Air from a block gripper's suction plate leaves through a hose, and we need the pipe stub between them.

The plate is 12 mm thick 6061 aluminium. Measured from its back face (z = 0), a 46 mm hole leads into a shallow air room whose floor is at z = 8. Behind the plate there is a 40 mm gap, then an 8 mm frame with a 64 mm hole around the stub; the plate moves up to 5 mm toward it. The hose has a cuff for a 50 mm pipe and a band clamp 36 mm wide, which must be reachable behind the frame.

The joint must be airtight at 0.6 bar of vacuum. The hose tugs with up to 150 N sideways. Porous blocks leak, so don't choke the flow. 200 a year.

The cuff fixes the outside at 50 mm. A 40 mm bore keeps the airway wide and leaves a 5 mm wall, stiff enough for the band clamp.

The stub runs 135 mm back from the plate. The frame's rear is at 48 mm, so 87 mm stand free behind it: room for the cuff, the clamp and a spanner, also when the plate moves back. In the frame's hole it has 7 mm of air all round and never touches.

At the plate, a nose of 45.8 mm drops into the hole and ends level with the air room's floor, while the 50 mm shoulder rests on the back. That centres the stub and sets it square for welding. A weld seals better than a thread in so thin a plate, and the same 6061 on both sides suits it. At the nose, 150 N × 135 mm gives only about 5 MPa.

It is turned from tube, so little metal is cut away.

The model, in build123d:

```python
"""Hose spigot."""

import math
from collections import namedtuple
from build123d import *

X, Y, Z = Vector(1, 0, 0), Vector(0, 1, 0), Vector(0, 0, 1)
LEAD = 0.8  # lead-in chamfer of seats and spigots
Seat = namedtuple("Seat", "name points way size height fit keep spigot", defaults=(0, 0, 0))


def across(way):
    """The two axes that lie in a face which looks along way."""
    return (Y, Z) if abs(way.X) > 0.9 else (X, Z) if abs(way.Y) > 0.9 else (X, Y)


def spots(centre, way, pairs):
    u, v = across(way)
    return [Vector(centre) + u * a + v * b for a, b in pairs]


def corners(a, b):
    return [(a, b), (-a, b), (-a, -b), (a, -b)]


PLATE = (400, 200, 12)
SPIGOT_AT = (-118, 0)
SPIGOT = (50, 40, 135)
PLATE_SEATS = [
    Seat("vacuum room", [Z * (PLATE[2] - 4)], Z, (294, 94, 12), 4),
    Seat("spigot bore", spots(Z * (PLATE[2] - 3), Z, [SPIGOT_AT]), -Z, 46, PLATE[2] - 3, PLATE[2] - 3),
]


def facing(origin, way):
    way = Vector(way)
    square = max(abs(v) for v in way) > 0.999
    return Plane(Vector(origin), across(way)[0] if square else Z if abs(way.Y) > 0.01 else Y, way)


def outline(points, radius=0):
    """A closed outline through (x, y) or (x, y, corner radius)."""
    ends = []
    for k, p in enumerate(points):
        here, r = Vector(*p[:2]), p[2] if len(p) > 2 else radius
        back, on = ((Vector(*points[(k + s) % len(points)][:2]) - here).normalized() for s in (-1, 1))
        half = math.acos(back.dot(on)) / 2
        middle = here + (back + on).normalized() * (r / math.sin(half) - r) if r else None
        ends.append((here + back * (r / math.tan(half)), middle, here + on * (r / math.tan(half))))
    edges = []
    for (start, middle, end), following in zip(ends, ends[1:] + ends[:1]):
        if middle is not None:
            edges.append(Edge.make_three_point_arc(start, middle, end))
        edges.append(Edge.make_line(end, following[0]))
    return Wire(edges)


def oblong(length, width, radius=0):
    return outline(corners(length / 2, width / 2), radius)


def prism(wire, start, end, plane=Plane.XY):
    return Solid.extrude(plane.offset(start) * Face(wire), plane.z_dir * (end - start))


def turned(profile, at=(0, 0, 0), way=Z):
    """A section of (radius, height) or (radius, height, corner radius), revolved."""
    solid = Solid.revolve(Plane.XZ * Face(outline(profile)), 360, Axis.Z)
    return solid.transform_shape(facing(at, way).reverse_transform)


def stepped(outside, inside=(), lead=0.5):
    """The section of a turned piece from its steps (diameter, from, to) and cones' ends (diameter, at), with every outer corner chamfered."""
    points = [(d / 2, z) for d, *ends in outside for z in ends]
    points += [(d / 2, z) for d, *ends in inside for z in ends][::-1] or [(0, outside[-1][-1]), (0, outside[0][1])]
    section = []
    for k, p in enumerate(points):
        before, here, after = Vector(*points[k - 1]), Vector(*p), Vector(*points[(k + 1) % len(points)])
        if p[0] and (here - before).cross(after - here).Z > 0 and min((here - before).length, (after - here).length) > 2 * lead:
            section += [tuple(here + (q - here).normalized() * lead)[:2] for q in (before, after)]
        else:
            section.append(p)
    return section


def drilled(groups):
    """What drills, reamers and taps take away."""
    solids = []
    for h in groups:
        r, end = h.d / 2, h.depth + 0.5 * h.through
        section = [(0, 0.5), (h.sink[0] / 2, 0.5), (h.sink[0] / 2, -h.sink[1]), (r, -h.sink[1])] if h.sink else [(0, 0.5), (r, 0.5)]
        section.append((r, -end))
        if h.kind == "tap" and not h.through:
            r, end = (h.d - h.pitch) / 2, end + 2 * h.pitch
            section += [(r, -h.depth), (r, -end)]
        section.append((0, -end - (0 if h.through else 0.6 * r)))
        solids += [turned(section, p, h.way) for p in h.points]
    return solids


def milled(seat):
    """What the cutter takes away at a seat."""
    if isinstance(seat.size, tuple):
        return [prism(oblong(*seat.size), 0, seat.height, facing(p, seat.way)) for p in seat.points]
    r, inner = seat.size / 2, seat.keep / 2
    wall = [(r, seat.fit - LEAD), (r + LEAD, seat.fit), (r + LEAD, seat.height + 0.5)] if seat.fit else [(r, seat.height)]
    inside = [(inner - LEAD - 0.5, seat.height), (inner - LEAD - 0.5, seat.spigot + 0.5), (inner, seat.spigot - LEAD)] if inner else [(0, wall[-1][1])]
    return [turned([(inner, 0), (r, 0), *wall, *inside], p, seat.way) for p in seat.points]


def machined(blank, seats=(), holes=()):
    with BuildPart() as piece:
        add(blank)
        if seats:
            add([solid for seat in seats for solid in milled(seat)], mode=Mode.SUBTRACT)
        if holes:
            add(drilled(holes), mode=Mode.SUBTRACT)
    return piece.part


SPIGOT_SECTION = stepped([(SPIGOT[0], -SPIGOT[2], 0), (PLATE_SEATS[1].size - 0.2, 0, PLATE[2] - 4)], [(SPIGOT[1], -SPIGOT[2], PLATE[2] - 4)], 0.3)
section = SPIGOT_SECTION
seats = ()
holes = ()

with BuildPart() as piece:
    with BuildSketch(Plane.XZ):
        Polygon(*section, align=None)
    revolve(axis=Axis.Z)

result = machined(piece.part, seats, holes)
```
